A drip tray under a disinfectant pump must empty through the deck it stands on. Measured down from the upper face of the tray's floor, the floor is 2 mm thick and has a 20.2 mm hole; the deck lies from 2 to 6 mm with a 22 mm hole; and a fixed down pipe of 22 mm bore begins at 11 mm. Design the link between tray and down pipe. Tray and deck are lifted off together for service and set back blind, on three pegs that reach 19 mm into their sockets with 0.75 mm of play a side. A loose hose could spill 1.6 L/min of hypochlorous acid or dilute peroxide. 300 a year.

This is a 26 mm length sawn from 20 × 1.5 mm PVC pipe, which stands the liquid and bonds into the ABS tray with 0.1 mm of glue a side. Its top is flush with the tray's floor, so no rim holds liquid back.

The lower end hangs 15 mm inside the down pipe with 1 mm of air all round. Nothing joins the two, so the deck lifts away freely. When it is set back, its pegs enter their sockets 4 mm before the pipe reaches the down pipe, and guide it in. The 17 mm bore has 227 mm² of area; with 10 mm of liquid over it, it passes about 3.6 L/min, twice the worst leak.

CAD program (CadQuery, mm):

```python
"""Drain pipe, drawn upward from its lower end: its top, at z = 26, is level with the upper face of the tray's floor. The heights below count from the ground."""

import cadquery as cq

WAIST_Z = 295
PLATE_T = 4
LOAD_DECK_Z = WAIST_Z
LOAD_DECK_TOP = LOAD_DECK_Z + PLATE_T
TRAY_T = 2
DRAIN_D = 20
DRAIN_WALL = 1.5
DRAIN_Z = 275
CHAMBER_FLOOR_Z = LOAD_DECK_TOP + TRAY_T
d = DRAIN_D
wall = DRAIN_WALL
length = CHAMBER_FLOOR_Z - DRAIN_Z

tube = cq.Workplane("XY").circle(d / 2).circle(d / 2 - wall).extrude(length)

result = tube
```
